Two of these, one from each side, form the knuckle hinge of a prosthetic finger. The finger swings 90° on them, all day, outdoors and with sweat.

Measured outward from the knuckle's middle plane:
- the knuckle is stainless and 11 wide, tapped M3 × 0.5 right through, with a 5 mm recess from each face down to 4.1;
- a slot in the knuckle's middle, out to 1.0 on each side, must stay clear for the link that bends the fingertip;
- the finger's bronze bush, 5 mm bore, spans 5.6 to 7.1, with its flange outermost;
- the next finger leaves room out to 8.5.

Each side carries 470 N across the axis at the rated fingertip load, and 670 N before the finger's safety pin parts. The finger must turn freely once all is tight, and a clinic must be able to undo the hinge from outside. We use 1,200 a year.

The bush needs a hard, round journal, and the thread must not carry the side load. That makes it a shoulder screw: a ground 4.97 mm shoulder, 3.1 mm long, with an M3 thread beyond it.

The shoulder bottoms in the recess at 4.1 mm, so its head stops at 7.2 mm, 0.1 mm off the bush's flange. Tightening therefore never clamps the finger. Of the 1.4 mm in the knuckle, 1.2 mm is full diameter after the chamfer: 470 / (4.97 × 1.2) = 79 MPa.

That holds only while the shoulder's face stays shut. The bush's middle lies 1.45 mm outside the middle of that seat, so 670 N tips the screw with 670 × 1.45 = 970 N mm. Tightened to 0.8 N m, the thread pulls with about 0.8 / (0.2 × 0.003) = 1,330 N. The face, 4.6 mm across round a 3 mm hole, then opens at 1,330 × (4.6² + 3²) / (8 × 4.6) = 1,090 N mm, which is only just enough. So each screw is tightened to 0.8 N m with a torque driver, on removable thread lock, which keeps the swinging finger from working it loose.

The head is 6.4 mm across and only 0.9 mm high, ending at 8.1 mm. A 2.5 mm hex socket goes 1.8 mm deep, through the head into the shoulder, where there is metal for it. A 2.3 mm relief behind the thread lets the shoulder's face seat squarely. The thread ends at 1.0 mm, flush with the slot.

420 stainless is turned from bar, hardened and tempered, and then ground on the shoulder.

CAD program (CadQuery, mm):

```python
"""Pivot screw. Z = 0 lies under the head, 7.2 mm from the knuckle's middle plane, and Z runs inward to the thread's end."""

import math
import cadquery as cq

PLAY = 0.03  # running clearance on a diameter
EDGE = 0.3  # lead-in chamfer
PIVOT_D, PIVOT_THREAD, PIVOT_HEAD, PIVOT_HEAD_H, PIVOT_SHOULDER, PIVOT_L = 5, 3, 6.4, 0.9, 3.1, 6.2


def half_section(points):
    """What is revolved about Z, from (diameter, z) points."""
    return cq.Workplane("XZ").polyline([(d / 2, z) for d, z in points]).close()


PIVOT_KEY, PIVOT_KEY_DEPTH = 2.5, 1.8
PIVOT_OUTSIDE = [(PIVOT_THREAD - 2 * EDGE, PIVOT_L), (PIVOT_THREAD, PIVOT_L - EDGE), (PIVOT_THREAD, PIVOT_SHOULDER), (PIVOT_D - 0.4, PIVOT_SHOULDER),
                 (PIVOT_D - PLAY, PIVOT_SHOULDER - 0.2), (PIVOT_D - PLAY, 0), (PIVOT_HEAD, 0), (PIVOT_HEAD, -PIVOT_HEAD_H)]
PIVOT_RELIEF = (2.3, PIVOT_SHOULDER, 1.1)  # diameter, from, width


def groove(d, start, width, to=60):
    return cq.Workplane("XY", origin=(0, 0, start)).circle(to / 2).circle(d / 2).extrude(width)


def key_socket(across, start, depth):
    return cq.Workplane("XY", origin=(0, 0, start)).polygon(6, 2 * across / math.sqrt(3)).extrude(depth)


screw = (
    half_section([(0, PIVOT_L), *PIVOT_OUTSIDE, (0, -PIVOT_HEAD_H)])
    .revolve(360, (0, 0, 0), (0, 1, 0))
    .cut(groove(*PIVOT_RELIEF))
    .cut(key_socket(PIVOT_KEY, -PIVOT_HEAD_H, PIVOT_KEY_DEPTH))
)

result = screw
```
